A 10 mm rod along the top of a cart's side wall latches the tailgate. It must turn and slide in a bracket on the wall's 40 mm high top rail.

Requirements:
- Rod axis 11 mm out from the wall.
- A collar on the rod, 20 mm in diameter and 29.5 mm long, sits inside the bracket and limits the slide to 4.5 mm in all.
- A screw in the collar sweeps a radius of 15.3 mm as the rod turns 195°, and stops against the wall.
- An 18 mm spring presses on the bracket's front face with up to 160 N.
- If someone tips the load with the gate shut, the collar pushes rearward on the bracket with about 0.7 kN.
- No more than 40 mm out from the wall.
- Hosed down and knocked about; 600 a year.

The rod needs two bearings with the collar between them, so a strip folded into a U does it all: each leg guides the rod and also stops the collar. It is laser cut from 3 mm S235 and folded with a gooseneck punch.

Between the legs are 34 mm, the collar's 29.5 plus 4.5 of slide. The back stands 30 mm off the wall. Its inner face is then 16 mm from the rod's axis and clears the screw's 15.3. Top and bottom stay open for the screw to swing to the wall.

The rear leg takes the 0.7 kN, so it turns into a 28 mm foot that lies on the wall for welding. At the wall the leg sees 700 × 11 ÷ 39 = 197 MPa at most, provided that the front leg's end is welded to the wall too, at its top and bottom edges, clear of the collar and the spring. With only the foot welded, the spring's 160 N would come on top: 860 × 11 ÷ 39 = 243 MPa, over the 235 at which S235 yields. The strip is 26 mm wide, which fits the rail's flat face. Both 10.5 mm holes are drilled together after folding, so they line up.

CAD program (build123d, mm):

```python
"""Latch bracket. x: forward along the wall, z: in toward the wall, from the outside of the back; the wall is at z = 30."""

import math
from build123d import *

SIDES = (1, -1)  # the strip's two faces
LOW = (Align.CENTER, Align.CENTER, Align.MIN)
LATCH_T = 3
LATCH_OUT = 11
LATCH_HOLE = 10.5
BRACKET_W = 40
BRACKET_OUT = 30
BRACKET_H = 26
BRACKET_TAIL = 28


def channel_line(width, legs, t):
    """A U that stands on its back."""
    return [(-(width - t) / 2, legs), (-(width - t) / 2, t / 2), ((width - t) / 2, t / 2), ((width - t) / 2, legs)]


BRACKET_LINE = [(-BRACKET_W / 2 - BRACKET_TAIL, BRACKET_OUT - LATCH_T / 2), (LATCH_T / 2 - BRACKET_W / 2, BRACKET_OUT - LATCH_T / 2), *channel_line(BRACKET_W, BRACKET_OUT, LATCH_T)[1:]]


def band(line, t, radius):
    """The section of a strip t thick that is folded along line, with that inside radius."""
    corners = [Vector(p) for p in line]
    normals = [(b - a).normalized().rotate(Axis.Z, 90) for a, b in zip(corners, corners[1:])]
    mitres = [normals[0], *((a + b) / (1 + a.dot(b)) for a, b in zip(normals, normals[1:])), normals[-1]]
    turns = [math.copysign(1, a.cross(b).Z) for a, b in zip(normals, normals[1:])]
    with BuildSketch() as section:
        with BuildLine():
            faces = [[p + m * (side * t / 2) for p, m in zip(corners, mitres)] for side in SIDES]
            for side, points in zip(SIDES, faces):
                FilletPolyline(*points, radius=[radius + t * (turn != side) for turn in turns])
            Line(faces[0][0], faces[1][0])
            Line(faces[0][-1], faces[1][-1])
        make_face()
    return section.sketch


def folded(line, t, radius, width):
    """A folded strip: its line lies in x and z, its width along y."""
    section = band(line, t, radius)
    with BuildPart() as piece:
        with BuildSketch(Plane.XZ):
            add(section)
        extrude(amount=width / 2, both=True)
    return piece.part


BRACKET_HOLES = [((-BRACKET_W / 2, 0, BRACKET_OUT - LATCH_OUT), (1, 0, 0), LATCH_HOLE, BRACKET_W)]
blank = folded(BRACKET_LINE, LATCH_T, LATCH_T, BRACKET_H)
holes = BRACKET_HOLES

with BuildPart() as piece:
    add(blank)
    for mouth, way, d, depth in holes:
        with Locations(Plane(mouth, z_dir=way)):
            Cylinder(d / 2, depth, align=LOW, mode=Mode.SUBTRACT)

result = piece.part
```
